- Carries a thumb stick on a handset's circuit board and ends its swing at 25 degrees each way.
- Datum: board's top face, z = 0; the stick swings about x, at z = 9.75.
- Trunnions 4 mm across, free for bearings at x = -14.3 to -12 and 16.2 to 18.5. The housing holds them down from above.
- The stick's dome ends in a rim, level with the axis, between radii of 10.5 and 11.8 mm.
- Push switches at y = 10.7 and -10.7 occupy x = -4.5 to 4.5.
- The board is 1.2 mm thick, with 2.5 mm holes at x = -8 and 8 and a 2 mm hole at the centre for a 1.7 mm screw from below.
- A thumb can push 20 N at 19.5 mm above the axis. The switches must not take it.
- The stick drops in from above. 200,000 a year.

Acetal lets the trunnions turn without grease. Each bearing is a wall 1.8 mm thick at its foot, with a 4.2 mm seat, open at the top, so the stick drops in.

The hard push decides the rest. It makes 20 × 19.5 = 390 N mm, and the rim meets the stops about 9.4 mm from the axis, so two stops share 41 N. Each is 1.5 by 2.6 mm, of which the rim covers about 2.3 mm², so it bears 9 MPa. There are four, at x = 5.3 to 6.8 on both sides, just clear of the switches. Their tops slope at 25 degrees, along the plane the rim has reached by then, so it lands flat.

A base 1.5 mm thick joins everything. Two 2.36 mm pegs place it in the board's holes, and the screw bites in a central post 4.4 mm high. The mould opens straight up.

The part in CadQuery (millimetres):

```python
"""Stick cradle. It stands on the board at z = 0, bears a stick's trunnions and ends its swing."""

import math
import cadquery as cq

DRAFT = 0.7  # degrees, on all moulded walls
RUN = 0.2
BOARD_SCREW = (1.7, 1.35, 2)
PIVOT_Z = 17
STICK_SWING = 25
TRUNNION_D = 4
CRADLES = [(-14, -12.2), (16.4, 18.2)]
CRADLE_PEGS = (-8, 8)
STOP_X = (5.3, 6.8)
STOP_Y = (7, 9.6)
HANDSET_BOARD_TOP = 7.25


def lean(height, draft=DRAFT):
    """How far a drafted wall leans over a height."""
    return abs(height) * math.tan(math.radians(draft))


def block(xs, ys, zs):
    low, high = zip(*map(sorted, (xs, ys, zs)))
    return cq.Workplane("XY", origin=low).box(*(b - a for a, b in zip(low, high)), centered=False)


axis = PIVOT_Z - HANDSET_BOARD_TOP
cradle = block((CRADLES[0][0], CRADLES[1][1]), (-3.5, 3.5), (0, 1.5))
for a, b in CRADLES:
    arm = cq.Workplane("XY", origin=((a + b) / 2, 0, 1.5)).rect(b - a, 7).extrude(axis + 1.2 - 1.5, taper=DRAFT)
    cradle = cradle.union(arm)

# the trunnions' seat, its sides tangent to the round and opening upward
seat_r, mouth_r, rise = (TRUNNION_D + RUN) / 2, TRUNNION_D / 2 + 0.3, 4
sin_a = (mouth_r - seat_r) / rise
cos_a = math.sqrt(1 - sin_a**2)
seat = (
    cq.Workplane("YZ", origin=(CRADLES[0][0] - 1, 0, axis))
    .moveTo(seat_r * cos_a, -seat_r * sin_a)
    .lineTo(mouth_r * cos_a, rise - mouth_r * sin_a)
    .lineTo(-mouth_r * cos_a, rise - mouth_r * sin_a)
    .lineTo(-seat_r * cos_a, -seat_r * sin_a)
    .threePointArc((0, -seat_r), (seat_r * cos_a, -seat_r * sin_a))
    .close()
    .extrude(CRADLES[1][1] - CRADLES[0][0] + 2)
)
cradle = cradle.cut(seat)

# four stops for the dome's rim
slope = lambda y: axis - y * math.tan(math.radians(STICK_SWING))
under_rim = (
    cq.Workplane("YZ")
    .polyline([(-12, 1.5), (12, 1.5), (12, slope(12)), (0, slope(0)), (-12, slope(12))])
    .close()
    .extrude(9, both=True)
)
stops = (
    cq.Workplane("XY", origin=(0, 0, 1.5))
    .rarray(sum(STOP_X), sum(STOP_Y), 2, 2)
    .rect(STOP_X[1] - STOP_X[0], STOP_Y[1] - STOP_Y[0])
    .extrude(axis - 1.5, taper=DRAFT)
    .intersect(under_rim)
)
for xs in (STOP_X, [-x for x in STOP_X]):
    cradle = cradle.union(block(xs, (-STOP_Y[1], STOP_Y[1]), (0, 1.5)))
cradle = cradle.union(stops)

for x in CRADLE_PEGS:
    peg = (
        cq.Workplane("XZ", origin=(x, 0, 0))
        .polyline([(0, 0), (1.18, 0), (1.18, -1.6), (0.9, -2), (0, -2)])
        .close()
        .revolve(360, (0, 0, 0), (0, 1, 0))
    )
    cradle = cradle.union(peg)

post = cq.Workplane("XY", origin=(0, 0, 1.5)).circle(3.6 / 2 + lean(4.4 - 1.5)).extrude(4.4 - 1.5, taper=DRAFT)
cradle = cradle.union(post).cut(cq.Workplane("XY").circle(BOARD_SCREW[1] / 2).extrude(4.4))

result = cradle
```
